At each corner of a home robot's base, a distance sensor watches for stair edges, and this part holds and aims it. The sensor is a barrel 8 mm across and 16 long. It looks out through a slot of 13.6 x 34.6 mm in the base's wall, which is 2.28 mm of sheet under a 2 mm soft covering; the part should end flush with the covering. The slot's centre is 153 mm above the floor and its long axis points 45 degrees down toward the base's near end. In the plane of that axis, the beam must leave at 26 degrees to the wall, so that it meets the floor ahead of and beside the wheels. Dry rooms, light knocks. Four sit in each robot, two on each side, so 400 a year are needed.

A slanted tube through a flat plug would need a mould with an angled core. Sintering in PA12 makes it in one piece without tooling, and 400 a year is a fair number for that.

The plug is 13 x 34 mm and 4.28 thick, so it fills the slot with 0.3 mm of play and ends flush. Behind the wall a flange, 2 mm thick and 3 mm wider all round, gives the bond its area and stops the part from being pushed out.

The beam's bore is 7 mm. At 26 degrees it cuts the face as an oval about 16 mm long, well inside the plug. Behind it, an 8.5 mm pocket holds 13 of the sensor's 16 mm, and the step between the two bores sets its depth. That step lies 11 mm down the beam from the face, which leaves 1.0 mm between the pocket's edge and the face. At 9 mm only 0.13 mm would be left, too thin to sinter soundly or to take a knock. The shape is symmetric about the plane of the beam, so one piece fits all four corners.

The part in CadQuery (millimetres):

```python
"""Corner seat."""

import math
import cadquery as cq

HULL_SHEET = 2.28
COVER = 2
PRINTED_PLAY = 0.5
CLOTH = 2
CORNER_SPLAY = 26
CORNER_WINDOW = (13, 34)
CORNER_SENSOR = (8, 16)
CORNER_DEPTH = 11  # down the beam to the sensor; it leaves 1 mm between the pocket's edge and the face
FAR = 700

CORNER_WALL = CLOTH + HULL_SHEET
SPLAY = math.radians(CORNER_SPLAY)
CORNER_SIGHT = cq.Plane(
    origin=(CORNER_WALL / 2 / math.tan(SPLAY), 0, CORNER_WALL),
    xDir=(0, 1, 0),
    normal=(math.cos(SPLAY), 0, math.sin(SPLAY)),
)


def corner_window(start, end, grown=0):
    width, length = CORNER_WINDOW
    return (
        cq.Workplane("XY", origin=(0, 0, start))
        .slot2D(length + 2 * grown, width + 2 * grown)
        .extrude(end - start)
    )


def sight_rod(d, start, end):
    return cq.Workplane(CORNER_SIGHT).workplane(offset=start).circle(d / 2).extrude(end - start)


def make_corner_seat():
    """Bonded in the base's wall, flush with its covering. The origin is the slot's centre on the wall's inner face; x runs down the slot toward the base's near end, and z points out."""
    d, length = CORNER_SENSOR
    above = cq.Workplane("XY").box(100, 100, 50, centered=(True, True, False))
    return (
        sight_rod(d + 4, 0, 3 - CORNER_DEPTH - length)
        .cut(above)
        .union(corner_window(0, CORNER_WALL))
        .union(corner_window(-COVER, 0, grown=3))
        .cut(sight_rod(d - 1, 20, -CORNER_DEPTH))
        .cut(sight_rod(d + PRINTED_PLAY, -CORNER_DEPTH, -FAR))
    )


result = make_corner_seat()
```
